The gearbox of a carton lift hangs on the end of the drive shaft. Something has to stop it from turning with the shaft, and that is this part.

Requirements, measured from the shaft's axis:
- It fixes to the gearbox's flat side face, which has four M10 threads on a 116 mm square.
- An 80 mm ring nut turns with the shaft in the middle of that face and must run free.
- The tower's anchor point is 350 mm to the rear and 340 mm below. There the arm holds a 35 mm steel sleeve with a rubber bush in it.
- Torque reaches 250 N m in either direction before a limiter slips. The motor's overhanging weight adds about 100 N m.
- Indoor use, 30 a year.

The anchor is √(350² + 340²) = 488 mm from the shaft, so 350 N m becomes a force of 717 N at the sleeve. That is modest, and a flat plate lying against the gearbox carries it in its own plane.

I cut it by laser from 8 mm S235. The outline is a 100 mm radius round the shaft, drawn by two straight tangents to a 30 mm radius round the eye, so the width grows with the bending moment. Halfway along it is about 130 mm wide: 717 × 244 ÷ (8 × 130² ÷ 6) = 8 MPa.

A 90 mm opening leaves 5 mm all round the turning nut. The four 11 mm bolt holes keep 12 mm of plate outside them. The eye is cut to 35.3 mm, so that the sleeve slips in for welding.

CAD program (CadQuery, mm):

```python
"""Torque arm."""

import math
import cadquery as cq

CLEAR = {4: 4.5, 5: 5.5, 6: 6.6, 8: 9, 10: 11, 12: 13.5, 14: 15.5, 16: 18}
BASE_STILES = (480, 1400)
DRIVE = (130, 570)
GEARBOX_BOLTS = 116
ARM_T, ARM_HUB_R, ARM_EYE_R, Z_ANCHOR = 8, 100, 30, 230
ARM_BOSS_OUTSIDE = 35
ARM_EYE = (BASE_STILES[0] - DRIVE[0], Z_ANCHOR - DRIVE[1])


def on_circle(radius, angle, centre=(0, 0)):
    return (centre[0] + radius * math.cos(angle), centre[1] + radius * math.sin(angle))


heading = math.atan2(ARM_EYE[1], ARM_EYE[0])
spread = math.acos((ARM_HUB_R - ARM_EYE_R) / math.hypot(*ARM_EYE))
a, b = heading - spread, heading + spread

arm = (
    cq.Workplane("XY")
    .moveTo(*on_circle(ARM_HUB_R, a))
    .lineTo(*on_circle(ARM_EYE_R, a, ARM_EYE))
    .threePointArc(on_circle(ARM_EYE_R, heading, ARM_EYE), on_circle(ARM_EYE_R, b, ARM_EYE))
    .lineTo(*on_circle(ARM_HUB_R, b))
    .threePointArc(on_circle(ARM_HUB_R, heading + math.pi), on_circle(ARM_HUB_R, a))
    .close()
    .extrude(ARM_T)
    .faces(">Z")
    .workplane(origin=(0, 0, ARM_T))
    .hole(2 * 45)
    .rarray(GEARBOX_BOLTS, GEARBOX_BOLTS, 2, 2)
    .hole(CLEAR[10])
    .pushPoints([ARM_EYE])
    .hole(ARM_BOSS_OUTSIDE + 0.3)
)

result = arm
```
